- Carries three track rollers in a row under a crawler's track frame; a second row stands opposite.
- Datum: the middle roller's axis, on the face toward the rollers, 32 mm from the track's middle plane.
- Axes at x = -132, 0 and 132. Each spindle has a 24 mm spigot, 9 mm long, and a 32 mm collar that bears on the face.
- The frame's floor is 60 mm above the axes, from x = -245 to 198.
- The track's guide horns pass below, their tips 23 mm under the axes. A 12 mm toothed wheel runs in the track's middle plane.
- Bolts at x = ±66, 46 mm up, are put in and tightened across the hanger. Their 26 mm flanges and the socket need a way 28 mm wide.
- Worst load: 7.9 kN upward on each roller, 26.5 mm out from the face.
- Mud and grit. 240 a year.

The roller's load stands off the face, so it bends the plate sideways: 7.9 kN x 32.5 mm to mid-plate is 257 N m. At the level of a spindle's axis about 46 mm of width is left beside the seat. In 12 mm plate that gives about 230 MPa. S235 would have no margin, so the plate is S355, laser-cut and welded under the floor.

Each spindle lies in a saddle that is open at the bottom, where its spigot can be welded at both sides. The plate ends level with the spigot, 12 mm below the axis, and so clears the horns by 11 mm. From there each lobe widens from 56 to 132 mm toward the floor. Two notches, 28 wide and 28 deep, let the socket through between the lobes, and a bridge under them ties the three together. The 12 mm thickness still leaves 14 mm to the toothed wheel.

The model, in FreeCAD:

```python
"""Roller hanger."""

import FreeCAD as App
import Part
from FreeCAD import Vector

WHEEL_Z = 205
RUN_R = 175
ROLLER_R = 47
ROLLER_STEP = 132
ROLLER_Z = WHEEL_Z - RUN_R + ROLLER_R
HANGER_T = 12
SADDLE_W = 56
SPIGOT_D = 24
BEAM_Z0 = 137
SOCKET_WAY = 28  # width of the notches through which the bolts behind the hanger are driven

HANGER_AXES, SADDLE_D = [(k * ROLLER_STEP, 0) for k in (-1, 0, 1)], SPIGOT_D + 0.3


def saddle(foot_w, foot):
    """A lobe from its foot, at y = foot, to the open seat of a spindle at the origin."""
    tip = -SPIGOT_D / 2
    r = SADDLE_D / 2
    seat = Part.Arc(Vector(-r, 0, 0), Vector(0, r, 0), Vector(r, 0, 0)).toShape()
    sides = Part.makePolygon([
        Vector(r, 0, 0),
        Vector(r, tip, 0),
        Vector(SADDLE_W / 2, tip, 0),
        Vector(foot_w / 2, foot, 0),
        Vector(-foot_w / 2, foot, 0),
        Vector(-SADDLE_W / 2, tip, 0),
        Vector(-r, tip, 0),
        Vector(-r, 0, 0),
    ])
    return Part.Face(Part.Wire([seat] + sides.Edges))


def make_roller_hanger():
    """Three lobes under the frame. The idler runs back between the two hangers, so each roller has a spindle of its own."""
    top, half, web, bridge = BEAM_Z0 - ROLLER_Z, ROLLER_STEP / 2, 10, SOCKET_WAY + 14
    part = Part.makeBox(3 * ROLLER_STEP, web, HANGER_T, Vector(-1.5 * ROLLER_STEP, top - web, -HANGER_T))
    bridges = Part.makeBox(2 * ROLLER_STEP, bridge, HANGER_T, Vector(-ROLLER_STEP, top - bridge, -HANGER_T))
    lobe = saddle(ROLLER_STEP, top - web).extrude(Vector(0, 0, -HANGER_T))
    # the bridge stays clear of the seats
    part = part.multiFuse([bridges] + [lobe.translated(Vector(x, y, 0)) for x, y in HANGER_AXES])
    part = part.removeSplitter()

    r = SOCKET_WAY / 2
    for x in (-half, half):
        y = top - SOCKET_WAY + r
        end = Part.makeCylinder(r, HANGER_T, Vector(x, y, -HANGER_T))
        way = Part.makeBox(SOCKET_WAY, SOCKET_WAY, HANGER_T, Vector(x - r, y, -HANGER_T))
        part = part.cut(end.fuse(way).removeSplitter())
    return part.removeSplitter()


result = make_roller_hanger()
Part.show(result)
```
